We need 200 forearms a year for an indoor robot arm. Each houses two drives, the elbow's and a forearm roll joint's. Measure from where their axes cross. The elbow's seam is 9 mm to one side; its drive has a 76 mm ring with eight radial M3 threads, and reaches 57 mm in from the seam, 70 mm across. The roll joint's seam is 195 mm out; its drive has a 63 mm ring with six radial M2.5 threads, and reaches 46 mm in, 59 mm across. Both rings are 8 mm wide with a 3 mm clocking pin. Rubber bands of 86 by 17 and 71 by 16 mm cover the seams. Opposite the elbow's seam a snap cap gives access: its seat leans 13° and crosses the elbow axis 42 mm out, with a 71.5 mm rim, barbs to 73 mm and, on the side toward the roll joint, a round 3.5 mm key. A folded cable loop lies between the drives. The elbow puts in up to 70 N m, and the neighbouring link folds past by 145°.

The link tapers from an 86 mm barrel to a 71 mm neck, and has to swing past its neighbour. It therefore lies to one side near the elbow and is waisted to about 64 by 41 mm before it widens round the second drive. A cored sand casting in A356 gives that form with a 4 mm wall. At the waist the elbow's 70 N m bends the link across its 64 mm width; on a section modulus of about 7,600 mm³ that makes 9 MPa.

The two mouths are bored to 76 and 63 mm, each with a 1 mm shoulder behind the ring. The bores past the shoulders, 74 and 61 mm, let the drives slide in from outside. Countersunk holes take the radial screws, and slots the pins.

The elbow drive's rear is reached through a 72 mm opening on the leaning plane. Its lip is 2 mm thick and undercut by 3.8 mm for the barbs. The hollow between the drives is left clear for the cable loop.

The model, in FreeCAD:

```python
"""Forearm."""

import math
import FreeCAD as App
import Part
from FreeCAD import Vector

J5_FROM_ELBOW = 195
J4_ASIDE = 9
SEAM_GAP = 0.6
BAND_PLAY = 0.2
BAND_DEPTH = 1.3
RING_WIDTH, LEDGE_WIDTH, LEDGE_DEPTH, LEDGE_RUN_OUT, LEAD_IN = 8, 1, 3, 2.4, 0.4
RADIAL_SCREW_MARGIN = 2.2
HEAD_SUNK = 0.1
PIN_SLOT_WIDTH = 3.1
PIN_SLOT_DEPTH = 5.2
CLEARANCE = {2.5: 2.9, 3: 3.4, 4: 4.5, 5: 5.5, 6: 6.6}
CONE_HEAD = 2.24  # ISO 10642: head diameter over thread diameter


class Module:
    """One size of joint module. Its origin is the housing's face for the gear, and +Z points to the output."""

    def __init__(self, skin_r, band_width, fit_r, rim_angles, screw):
        self.skin_r = skin_r  # the links at this joint
        self.fit_r = fit_r  # pilot rings of housing and drum
        self.rim_angles = rim_angles  # screws round each pilot ring
        self.screw = screw
        self.collar_r = skin_r - BAND_DEPTH
        self.groove = band_width / 2 + BAND_PLAY
        self.screw_at = screw + RADIAL_SCREW_MARGIN


MEDIUM = Module(skin_r=43, band_width=17, fit_r=38, rim_angles=(36, 72, 108, 144, 216, 252, 288, 324), screw=3)
SMALL = Module(skin_r=35.5, band_width=16, fit_r=31.5, rim_angles=(30, 90, 150, 210, 270, 330), screw=2.5)
AIR = 0.5  # between neighbours that must not touch


class Link:
    """A hollow elbow. Its barrel lies on the Y axis and opens toward +Y; its neck ends on the Z axis.
    rows steer the skin as the control polygon of a spline, from the barrel to the neck:
    y, z on the inside of the bend; y, z on its outside; half width; fullness and egg shape in per cent."""

    def __init__(self, pitch, aside, roll, length, rows, cap):
        self.pitch = pitch
        self.aside = aside
        self.roll = roll
        self.length = length
        self.rows = rows
        self.cap = cap  # lean of the cap's plane, its distance from the origin, radius of the opening, and how far that is undercut for the barbs


LINK_WALL = 4
SKIN_SECTIONS, SKIN_POINTS = 54, 24
FOREARM_LINK = Link(MEDIUM, J4_ASIDE, SMALL, J5_FROM_ELBOW, cap=(13, 41, 36, 3.8), rows=(
    (-5, 43, -12, -43, 43, 0, 0), (-12, 43, -33, -43, 43, 1, -1), (-18, 43, -58, -41, 43, 5, -1), (-22, 43, -71, -9, 43, 7, -1),
    (-18, 45, -62, 24, 38, 5, -1), (-7, 58, -46, 58, 31, 2, 0), (8, 93, -38, 93, 29, 0, 0), (27, 129, -34, 129, 32, 0, 0),
    (39, 158, -35, 158, 35.5, 0, 0), (36, 176, -35.5, 176, 35.5, 0, 0)))
CAP_LEDGE, CAP_CATCH, CATCH_WIDTH = 4.5, 2, 4
KEY_WIDTH = 4
KEY_DEPTH = CAP_CATCH + AIR  # the key's notch goes through the ledge


def revolved(corners):
    """A solid turned about Z from the (r, z) corners of its half section."""
    points = [Vector(r, 0, z) for r, z in corners]
    face = Part.Face(Part.makePolygon(points + points[:1]))
    return face.revolve(Vector(0, 0, 0), Vector(0, 0, 1), 360)


def on_rim(r, angles, z):
    """Places round a cylinder, their Z axes pointing outward."""
    outward = App.Placement(Vector(r, 0, z), App.Rotation(Vector(0, 1, 0), 90))
    return [App.Placement(Vector(0, 0, 0), App.Rotation(Vector(0, 0, 1), a)) * outward for a in angles]


def countersunk(size, depth, sunk=0):
    """The room of a clearance hole whose countersink takes the head so far under the origin."""
    head, hole = CONE_HEAD * size / 2 + sunk, CLEARANCE[size] / 2
    return revolved([(0, 0.1), (head + 0.1, 0.1), (hole, hole - head), (hole, -depth), (0, -depth)])


def cut(body, room, places):
    """Takes the room away from the body at each place."""
    return body.cut([room.transformed(place.toMatrix()) for place in places])


def pitch_port(link):
    """The middle of the band on the barrel; Z points into the link, X toward the neck."""
    return App.Placement(Vector(0, link.aside, 0), App.Rotation(Vector(0, 0, 1), Vector(-1, 0, 0), Vector(0, -1, 0), "ZXY"))


def roll_port(link):
    return App.Placement(Vector(0, 0, link.length), App.Rotation(Vector(0, -1, 0), Vector(-1, 0, 0), Vector(0, 0, -1), "ZXY"))


def cap_seat(link):
    """The middle of the opening under the cap; Z points out of the link, Y toward the neck."""
    lean, distance = link.cap[:2]
    return App.Placement(Vector(0, -distance / math.cos(math.radians(lean)), 0), App.Rotation(Vector(1, 0, 0), 90 + lean))


def inward(before, at, after, depth):
    """A corner of a polygon, moved so far to the left of its two sides."""
    before, at, after = Vector(*before, 0), Vector(*at, 0), Vector(*after, 0)
    one, two = (at - before).normalize(), (after - at).normalize()
    way = (one + two).normalize()
    corner = at + Vector(-way.y, way.x, 0) * (depth / way.dot(one) ** 0.5)
    return corner.x, corner.y


def skin_rows(link, depth):
    """All rows of the skin, or of the room so deep under it; a room runs a little past both ends."""
    y, r = link.aside - link.pitch.groove, link.pitch.skin_r
    z, s = link.length - link.roll.groove, link.roll.skin_r
    rows = [(y, r, y, -r, r, 0, 0), *link.rows, (s, z, -s, z, s, 0, 0)]
    if not depth:
        return rows
    y, r, z, s = y + AIR, r - depth, z + AIR, s - depth
    middle = lambda row: ((row[0] + row[2]) / 2, (row[1] + row[3]) / 2)
    inner = [(*inward(a[:2], b[:2], c[:2], depth), *inward(a[2:4], b[2:4], c[2:4], -depth),
              b[4] - depth * math.hypot(1, (c[4] - a[4]) / math.dist(middle(a), middle(c))), *b[5:]) for a, b, c in zip(rows, rows[1:], rows[2:])]
    return [(y, r, y, -r, r, 0, 0), *inner, (s, z, -s, z, s, 0, 0)]


def skin_section(rows, u):
    """Half the section at u, from 0 at the barrel's band to 1 at the neck's, on the cubic B-spline of the rows."""
    spans = len(rows) - 3
    knots = [0, 0, 0, *range(spans + 1), spans, spans, spans]
    k = min(int(u * spans), spans - 1)
    near = rows[k:k + 4]
    for level in (1, 2, 3):
        shares = [(u * spans - knots[k + j]) / (knots[k + j + 4 - level] - knots[k + j]) for j in range(level, 4)]
        near = [[a + (b - a) * t for a, b in zip(p, q)] for p, q, t in zip(near, near[1:], shares)]
    y0, z0, y1, z1, half, full, egg = near[0]
    points = []
    for j in range(SKIN_POINTS + 1):
        c, s = math.cos(math.pi * j / SKIN_POINTS), math.sin(math.pi * j / SKIN_POINTS)
        across = (1 - c * (1 + full / 100 * s * s)) / 2
        points.append(Vector(half * s * (1 + full / 100 * c * c + egg / 100 * c), y0 + (y1 - y0) * across, z0 + (z1 - z0) * across))
    return points


def skin(link, depth=0):
    """The link's outer body, or the room that lies so deep inside it: one half lofted through its sections, and mirrored at the parting."""
    rows = skin_rows(link, depth)
    sections = [skin_section(rows, k / SKIN_SECTIONS) for k in range(SKIN_SECTIONS + 1)]
    surface = Part.BSplineSurface()
    surface.approximate(Points=sections, DegMin=3, DegMax=5, Continuity=2, Tolerance=0.03, ParamType="ChordLength")
    half = surface.toShape()
    sides = [half, half.mirror(Vector(0, 0, 0), Vector(1, 0, 0))]
    mouths = Part.sortEdges([edge for side in sides for edge in side.Edges if abs(edge.CenterOfMass.x) > 1])
    shell = Part.makeShell([face for side in sides for face in side.Faces] + [Part.Face(Part.Wire(mouth)) for mouth in mouths])
    shell.sewShape()
    return Part.makeSolid(shell)


def collar_bore(m):
    """A link's bore from its mouth inward: the pilot, the shoulder that the module stops on, and the way past it."""
    stop = SEAM_GAP / 2 + RING_WIDTH
    return [(m.fit_r + LEAD_IN, SEAM_GAP / 2), (m.fit_r, SEAM_GAP / 2 + LEAD_IN), (m.fit_r, stop), (m.fit_r - LEDGE_WIDTH, stop)]


def collar_holes(body, m, port):
    """Cuts the countersunk holes under the band, and the slot for the clocking pin."""
    body = cut(body, countersunk(m.screw, m.collar_r - m.fit_r + 0.5, HEAD_SUNK),
               [port * spot for spot in on_rim(m.collar_r, m.rim_angles, m.screw_at)])
    slot = Part.makeBox(8, PIN_SLOT_WIDTH, 2 * PIN_SLOT_DEPTH, Vector(m.fit_r + 1 - 4, -PIN_SLOT_WIDTH / 2, -PIN_SLOT_DEPTH))
    return cut(body, slot, [port])


def ledge_back(m, bore):
    """Behind its shoulder a collar runs out into the wall at 45 degrees."""
    end, inner = m.groove + LEDGE_DEPTH, m.fit_r - LEDGE_WIDTH
    return [(0, end + bore - inner), (bore, end + bore - inner), (inner + LEDGE_RUN_OUT, end + LEDGE_RUN_OUT), (m.collar_r, m.groove + 1)]


def collar(body, m, port):
    """Adds the machined end of a link, with the band's seat outside and the module's pilot inside."""
    end = m.groove + LEDGE_DEPTH
    ring = revolved([(0, SEAM_GAP / 2), *ledge_back(m, m.fit_r - LEDGE_WIDTH - AIR), (m.collar_r, SEAM_GAP / 2)])
    body = body.fuse(ring.transformed(port.toMatrix()))
    bore = revolved([(0, SEAM_GAP / 2), *collar_bore(m), (m.fit_r - LEDGE_WIDTH, end + AIR), (0, end + AIR)])
    body = cut(body, bore, [port])
    return collar_holes(body, m, port)


def beyond_cap_seat(link, depth=0):
    """All that lies outside the cap's plane, lowered by depth."""
    outside = Part.makeCylinder(2 * link.pitch.skin_r, 50, Vector(0, 0, -depth))
    return outside.transformed(cap_seat(link).toMatrix())


def link_room(link):
    """The hollow inside a link; under a cap it leaves a ledge."""
    return skin(link, LINK_WALL).cut(beyond_cap_seat(link, CAP_LEDGE))


link = FOREARM_LINK

part = skin(link).cut(link_room(link))
r, catch = link.cap[2], link.cap[2] + link.cap[3]
part = part.cut(beyond_cap_seat(link))
opening = [(0, 1), (r, 1), (r, -CAP_CATCH), (catch, -CAP_CATCH), (catch, -CAP_CATCH - CATCH_WIDTH), (0, -CAP_CATCH - CATCH_WIDTH)]
part = cut(part, revolved(opening), [cap_seat(link)])
part = cut(part, Part.makeCylinder(KEY_WIDTH / 2, 2 * KEY_DEPTH, Vector(0, r, -KEY_DEPTH)), [cap_seat(link)])
part = collar(part, link.pitch, pitch_port(link))
part = collar(part, link.roll, roll_port(link))

result = part.removeSplitter()
Part.show(result)
```
